- Steadies the outer jacket of a cable in the clamp of a fibre splicer, right behind the pad that grips the fibre's coating.
- Datum: the fibre axis, at the middle of the clamp; x runs outward along the fibre (mm).
- Above: a lid with a channel 4.6 wide, its ceiling 3.2 above the axis, from x −14 to 14. The pad is fixed there.
- Below: a channel 3 wide, its floor 1.5 under the axis, from x −7 outward. Jackets end at x −5.5.
- The coating pad fills the lid's channel up to x −8.2.
- Cables: 3 mm round cord, and 2 × 3 mm drop cable laid flat. Fibres with only a 0.25 mm coating also pass and need no pressure here.
- Small magnets shut the lid, so the pad may push back only lightly. The coating pad takes the 2 N test pull.
- 10,000 a year.

One pad must suit cables of different height without holding the lid open, which calls for soft foam rather than rubber. It is cut from 3 mm sheet on a steel-rule die and glued into the lid.

- **Thickness:** 3 mm puts its face 0.2 mm above the fibre axis. A 3 mm cord then squeezes it by 1.3 mm and a flat drop cable by 0.3 mm. A 0.25 mm coating passes just under it.
- **Width:** 4 mm, which drops into the 4.6 mm channel and covers the whole cord.
- **Length:** 16 mm, from x −4 to 12. It starts 1.5 mm behind the jacket's end, clear of the coating pad, and spreads the light pressure along the cable.
- **Corners:** rounded 0.8 mm, so the die's steel rule can be bent round them.

The part in CadQuery (millimetres):

```python
"""Jacket pad. Origin: the middle of the face that meets the cable, at x 4 and 0.2 above the fibre axis; z runs up to the lid."""

import cadquery as cq

JACKET_PAD, JACKET_PAD_T = (16, 4, 0.8), 3  # a cord squeezes it 1.3

length, width, corner = JACKET_PAD

result = (
    cq.Workplane("XY")
    .rect(length, width)
    .extrude(JACKET_PAD_T)
    .edges("|Z")
    .fillet(corner)
)
```
